Inside the domed head of a phone stand, this frame joins head to body and carries cell, vision board and tilting camera. It enters from below, after the camera. Datum: pan axis, and the dome's seat at z = 0; front is −y.

- Dome seat: screws at (±24.6, ±8), guide hole 2.8 across at (−25.4, 0); room radius 29.5, but 27.6 within x ±19.
- Main board: top at −14.1; body screws at (±19.8, ±17.2), own screw (−21, −4.3), 2.0 hole (19.6, 8.2).
- Cell: 34.5 × 42, from −13.1 to −2.8, plus 1.0 pad above.
- Vision board: underside 4.2; screws (−13, −5.5), (12.8, 14). Lead passes (21.5, 0).
- Camera: pivots 2.6 across at y −21, z 12.4, to x ±13.7; sides x ±9.7, with 1.0 cord friction rings. Underside of radius 14.4 about the pivots; at x ±7 the rear rim lies 12.4 below and 5.0 behind them, and 9.9 above and 5.9 behind. Dome keepers start at x ±12.2.
- Stop it at ±15 degrees; 15 N push, 8 from the pivot. Flex, 12.5 wide, passes behind.
- 100,000 yearly.

So many things meet here that one ABS moulding, a 1.8 mm plate with posts on both faces, saves brackets and sets every position at once. Bosses below reach the main board, with a peg to locate it; short fences stand near the cell's corners.

The camera is already in place, so its pivots drop into forks that open upward. The forks are 2.8 mm wide, flared and chamfered to ride over the friction rings. The 1.6 mm cheeks start 0.8 mm from the camera, which squeezes the 1.0 mm cord. A 9 mm guide pin enters the dome before the forks reach the rings.

Two ribs, 14 mm apart, stop the tilt and let the flex through. 15 N at 8 mm meets the upper stop 8 mm above the pivot, so each rib takes 7.5 N. Webs tie the ribs to the cheeks up to pivot height. The free 8 mm then sees about 27 MPa, and ABS yields near 40.

The model, in build123d:

```python
"""Head frame. Here z = 0 is the plate's underside, 1.8 below the dome's seat; constants ending in _Z, and STOP_TOP, are heights over the desk."""

from functools import cache
from math import cos, radians, sin, sqrt, tan
from build123d import *

DRAFT = 0.6  # degrees, on the walls along a pull
WALL = 2.0
LEAD_IN = 0.3
SLIP, SHELL_SLIP = 0.1, 0.2  # play of one moulding in another, small and large
PILOT = 1.8
CLEARANCE = 2.5
BOSS_D, HEAD_ROOM = 4.6, 5.0
RING_R = 33.0
COLUMN_X = 19.8
COLUMN_Y = 17.2
COLUMNS = [(sx * COLUMN_X, sy * COLUMN_Y) for sx in (1, -1) for sy in (1, -1)]
BOARD_T = 1.2
MAIN_Z = 54.0
MAIN_SLOT_X = 21.5
MAIN_SLOT = (4.6, 11.0)
MAIN_SCREW, MAIN_PEG, PEG_D, PEG_POST_D = (-21.0, -4.3), (19.6, 8.2), 1.8, 3.4  # hold the main board while its plugs go in
VISION_Z = 73.5
VISION_POSTS = [(-13.0, -5.5), (12.8, 14.0)]
CELL_W, CELL_L, CELL_T, CELL_SWELL, FOAM_T = 34.5, 42.0, 10.3, 1.0, 1.0  # 103440 pouch cell with its protection board and tape
CELL_Z = MAIN_Z + BOARD_T + CELL_SWELL
DOME_Z, DOME_R, DOME_WALL = 75.0, 31.4, 1.9
PANEL_R = DOME_R - DOME_WALL - SHELL_SLIP
PANEL_WALL = 1.7
HEAD_SCREWS = [(sx * 24.6, sy * 8.0) for sx in (1, -1) for sy in (1, -1)]
PLATE_Z, PLATE_T, PLATE_R = CELL_Z + CELL_T + FOAM_T, 1.8, 27.2
FENCE_H = 7.0
FENCE_L = 7.0
FENCE_T = 1.4
CELL_PLAY = 0.3
GUIDE_PIN, GUIDE_PIN_D, GUIDE_PIN_H = (-25.4, 0.0), 2.6, 9.0  # enters the panel before the forks reach the camera
PIVOT_Y, PIVOT_Z, TILT = -21.0, 81.7, 15  # pivot and range
POD_HALF = 9.7
POD_R = 14.4
POD_CROWN = 25.0
POD_BACK = 5.0
TRUNNION_D = 2.6
CHEEK_X = 10.5
CHEEK_T = 1.6
BUTTRESS_X = 15.5
PRONGS = (0.9, 0.2), (4.0, 1.2)  # height over the pivot and flare of a fork's front and rear prong
STOP_X, STOP_DEPTH, STOP_TOP = 7.0, 3.0, 92.5  # the flex's tail passes between the stop ribs
SUB = Mode.SUBTRACT
FRONT = Plane.XZ  # its normal looks toward the user
SIDE = Plane.YZ


def lean(height, angle=DRAFT):
    """How far a drafted wall moves over a height."""
    return abs(height) * tan(radians(angle))


def outline(*points):
    """A closed outline through (u, v); a third number rounds that corner."""
    with BuildSketch() as s:
        with BuildLine():
            Polyline(*[p[:2] for p in points], close=True)
        make_face()
        for u, v, radius in (p for p in points if len(p) == 3):
            fillet(s.vertices().sort_by_distance((u, v, 0))[0], radius)
    return s.sketch


def rect(u0, u1, v0, v1, radius=0):
    with BuildSketch() as s, Locations(((u0 + u1) / 2, (v0 + v1) / 2)):
        RectangleRounded(abs(u1 - u0), abs(v1 - v0), radius) if radius else Rectangle(abs(u1 - u0), abs(v1 - v0))
    return s.sketch


def discs(d, places=((0, 0),)):
    with BuildSketch() as s, Locations(*places):
        Circle(d / 2)
    return s.sketch


def slots(length, width, places=((0, 0),), angle=0):
    with BuildSketch() as s, Locations(*places):
        SlotOverall(length, width, rotation=angle)
    return s.sketch


def both_sides(sketch):
    return sketch + sketch.mirror(Plane.YZ)


def rise(sketch, start, end, draft=DRAFT, mode=Mode.ADD, on=Plane.XY):
    """Extrudes a sketch from one level of a plane to another; it narrows toward the end by the draft."""
    faces = [f if f.normal_at().Z > 0 else -f for f in sketch.faces()]
    prism = extrude(faces, abs(end - start), taper=draft, mode=Mode.PRIVATE)
    return add(on.offset(start) * (prism if end > start else prism.mirror(Plane.XY)), mode=mode)


def turn(section, mode=Mode.ADD, at=((0, 0),)):
    """Revolves a section (radius, height) about upright axes."""
    solid = revolve(FRONT * section, Axis.Z, mode=Mode.PRIVATE)
    return add([Pos(x, y) * solid for x, y in at], mode=mode)


def pilots(places, mouth, floor, d=PILOT):
    """Cored holes for tapping screws, with a lead-in."""
    way = 1 if floor > mouth else -1
    turn(outline((0, mouth), (d / 2 + LEAD_IN, mouth), (d / 2, mouth + way * LEAD_IN), (d / 2 - lean(floor - mouth), floor), (0, floor)), SUB, places)


def dome(radius, low, top=None):
    """Section of a drafted cylinder that runs into a sphere about the origin."""
    with BuildSketch() as s:
        with BuildLine():
            crown = (sqrt(radius**2 - top**2), top) if top else (0, radius)
            Polyline(*([crown, (0, top)] if top else [crown]), (0, low), (radius + lean(low), low), (radius, 0))
            RadiusArc((radius, 0), crown, -radius)
        make_face()
    return s.sketch


STOP_REACH = sqrt((sqrt(POD_CROWN**2 - STOP_X**2) - POD_CROWN + POD_R) ** 2 - POD_BACK**2)  # where the pod's rear rim meets the stop ribs, under the pivot
STOP_Y = PIVOT_Y + POD_BACK * cos(radians(TILT)) + STOP_REACH * sin(radians(TILT))
STOP_ARM = STOP_REACH * cos(radians(TILT)) - POD_BACK * sin(radians(TILT))


def plate_outline():
    with BuildSketch() as s:
        Circle(PLATE_R)
        add(discs(BOSS_D + 0.3, COLUMNS) + discs(HEAD_ROOM + 0.4, HEAD_SCREWS))
        add(rect(-POD_HALF - 0.5, POD_HALF + 0.5, -RING_R, STOP_Y - 0.2), mode=SUB)
    return s.sketch


def cheek():
    """The right cheek. Its fork flares toward the top, and its chamfered edges ride over the friction ring."""
    pivot, fork, back = PIVOT_Z - PLATE_Z, TRUNNION_D / 2 + SLIP, STOP_Y + STOP_DEPTH - LEAD_IN
    (front_h, front_flare), (rear_h, rear_flare) = PRONGS
    front, rear, top = PIVOT_Y - fork, PIVOT_Y + fork, pivot + rear_h
    with BuildPart() as p:
        rise(rect(CHEEK_X - lean(pivot), CHEEK_X + CHEEK_T + lean(pivot), -PANEL_R, back), 0, top)
        rise(discs(2 * fork, [(PIVOT_Y, pivot)]) + outline((-RING_R, pivot + front_h), (front - front_flare, pivot + front_h), (front, pivot), (rear, pivot),
                                                           (rear + rear_flare, top), (rear + rear_flare, top + 1), (-RING_R, top + 1)), 0, RING_R, 0, SUB, SIDE)
        chamfer([e for e in p.faces().sort_by(Axis.X)[0].edges() if min(v.Z for v in e.vertices()) > PLATE_T], LEAD_IN + SLIP)
        turn(Pos(0, DOME_Z - PLATE_Z) * dome(PANEL_R - PANEL_WALL - 0.3, PLATE_Z - DOME_Z), Mode.INTERSECT)
    return p.part


@cache
def make_head_frame():
    pivot, foot, side, end = PIVOT_Z - PLATE_Z, MAIN_Z + BOARD_T - PLATE_Z, CELL_W / 2 + CELL_PLAY, CELL_L / 2 + CELL_PLAY
    fork, back = TRUNNION_D / 2 + SLIP, STOP_Y + STOP_DEPTH - LEAD_IN
    with BuildPart() as frame:
        rise(plate_outline(), 0, PLATE_T, 0)
        rise(discs(BOSS_D + 0.3, [*COLUMNS, MAIN_SCREW]) + discs(PEG_POST_D, [MAIN_PEG]), 0, foot)
        rise(rect(-side - lean(foot), side + lean(foot), -end, end), foot, 0, mode=SUB)  # the cell's bay
        turn(outline((0, foot), (PEG_D / 2, foot), (PEG_D / 2, foot - BOARD_T), (PEG_D / 2 - LEAD_IN, foot - BOARD_T - 2 * LEAD_IN), (0, foot - BOARD_T - 2 * LEAD_IN)), at=[MAIN_PEG])
        for way in (1, -1):
            rise(both_sides(rect(side, side + FENCE_T, way * (COLUMN_Y - FENCE_L - 1), way * (COLUMN_Y - 0.5))), 0, -FENCE_H)
            rise(both_sides(rect(POD_HALF + 1, POD_HALF + 1 + FENCE_L / 2, way * end, way * (end + FENCE_T))), 0, -FENCE_H)
        pilots([*COLUMNS, MAIN_SCREW], foot, PLATE_T)
        add([right := cheek(), right.mirror(SIDE)])
        rise(both_sides(rect(STOP_X + 1, CHEEK_X + 1, back - CHEEK_T, back - 0.2)), PLATE_T, pivot)  # webs tie the cheeks to the stop ribs
        rise(both_sides(rect(CHEEK_X + 1, BUTTRESS_X, PIVOT_Y - CHEEK_T / 2, PIVOT_Y + CHEEK_T / 2)), PLATE_T, pivot - fork - 0.5)  # against the friction rings
        pin, tip = GUIDE_PIN_D / 2, PLATE_T + GUIDE_PIN_H
        turn(outline((0, PLATE_T), (pin, PLATE_T), (pin - lean(GUIDE_PIN_H), tip - WALL), (pin / 2, tip), (0, tip)), at=[GUIDE_PIN])
        low = lean(pivot - STOP_ARM - PLATE_T)
        rise(both_sides(rect(STOP_X - low, STOP_X + WALL, STOP_Y - low, STOP_Y + STOP_DEPTH)), PLATE_T, STOP_TOP - PLATE_Z)
        rise(discs(BOSS_D + 0.1, VISION_POSTS), PLATE_T, VISION_Z - PLATE_Z)
        pilots(VISION_POSTS, VISION_Z - PLATE_Z, 0)
        rise(discs(CLEARANCE, HEAD_SCREWS) + slots(MAIN_SLOT[1] - 0.6, MAIN_SLOT[0], [(MAIN_SLOT_X, 0)], 90), 0, PLATE_T, 0, SUB)
    return frame.part


result = make_head_frame()
```
